This is the face of a wall clock, with a round window onto turning gears that reach 117 mm from the centre. It goes in from the back of a drum of 336 mm inside radius.

- Its front face stops on six blocks in the drum. Their pilots lie at radius 330.5, at 42.5° anticlockwise from 3 o'clock and every 60° on, for 2.9 x 19 screws from behind.
- On the way in it passes screw heads and 15 mm washers at 12 and 6 o'clock, which reach in to radius 332.
- A ring, radius 319 to 322, is glued upright on the front and presses a foam seal.
- The gear plate lies against the back. Its well is 147 mm in radius at the mouth, with a flange out to 156.
- Four 4 mm ears of that plate, at radius 177.5 on the quarter hours, take 2.9 x 13 screws. These pass through the face into 6 mm thick numerals and must not show.

Indoor use, 3,000 a year.

A flat disc with a window suits board, so this is 6 mm MDF, routed in one setting and painted grey.

The thickness follows from the numeral screws. Of their 13 mm, 4 go through the ear and 6 through the dial. That leaves 3 mm in the numeral, half its depth. The four holes are 2 mm pilots, so the thread bites in the dial too.

The outside radius is 335, 1 mm clear of the drum. Two notches, 20 mm wide and cut in to radius 329, pass the washers with 2.5 mm on each side and the screw heads with 3 mm.

The window's radius is 144. It shows all the gears and hides the rim of the well behind 3 mm of board.

A groove 4 mm wide and 2 deep locates the 3 mm ring and holds its glue. The six seat holes are 3.5 mm, free for the 2.9 screws.

CAD program (CadQuery, mm):

```python
"""Dial."""

from math import cos, radians, sin
import cadquery as cq

POST_ANGLES = (90, 270)
PLIES = 4
PLY_T = 3
DRUM_R = 348
DRUM_T = PLIES * PLY_T
DRUM_IN = DRUM_R - DRUM_T
STRAP_ANGLE = 102.5
LINER_IN, LINER_T = 319, 3  # the dark wall between dial and glass
DIAL_T = 6
OPENING_R = 144
DIAL_R = DRUM_IN - 1
GROOVE_W, GROOVE_H = LINER_T + 1, 2
NOTCH_W, NOTCH_R, NOTCH_CORNER = 20, 329, 3.5  # the dial passes the post screws
NUMERAL_IN = 173
SERIF = 9
NUMERALS = {"XII": (90, 86, 95, 11.5, [(-5.5, -35), (-31.5, -10.5), (10, 10), (33.5, 33.5)]),
            "III": (0, 76, 76, 13.5, [(-24.5, -24.5), (0, 0), (24.5, 24.5)]),
            "VI": (270, 62, 89, 13.5, [(-16.5, -31), (-13, -3), (16.5, 28)]),
            "IX": (180, 78, 78, 14, [(-25.5, -25.5), (21, -2.5), (-5.5, 24)])}
BLOCKS = 6
BLOCK_ANGLES = [STRAP_ANGLE + i * 360 / BLOCKS for i in range(BLOCKS)]  # the first one backs the scarf joint in the drum's outer ply
SEAT_R = 330.5
SEAT_HOLE = 3.5
SMALL_PILOT = 2
EAR_R = NUMERAL_IN + SERIF / 2


def polar(r, angle, origin=(0, 0)):
    return origin[0] + r * cos(radians(angle)), origin[1] + r * sin(radians(angle))


EAR_XY = [polar(EAR_R, numeral[0]) for numeral in NUMERALS.values()]
SEAT_XY = [polar(SEAT_R, a) for a in BLOCK_ANGLES]

notches = (
    cq.Workplane("XY")
    .pushPoints([polar(NOTCH_R + NOTCH_W / 2, a) for a in POST_ANGLES])
    .rect(NOTCH_W, NOTCH_W)
    .extrude(DIAL_T)
    .edges("|Z")
    .fillet(NOTCH_CORNER)
)

middle = LINER_IN + LINER_T / 2
groove = (
    cq.Workplane("XY", origin=(0, 0, DIAL_T - GROOVE_H))
    .circle(middle + GROOVE_W / 2)
    .circle(middle - GROOVE_W / 2)
    .extrude(GROOVE_H)
)

result = (
    cq.Workplane("XY")
    .circle(DIAL_R)
    .circle(OPENING_R)
    .pushPoints(EAR_XY)
    .circle(SMALL_PILOT / 2)
    .pushPoints(SEAT_XY)
    .circle(SEAT_HOLE / 2)
    .extrude(DIAL_T)
    .cut(notches)
    .cut(groove)
)
```
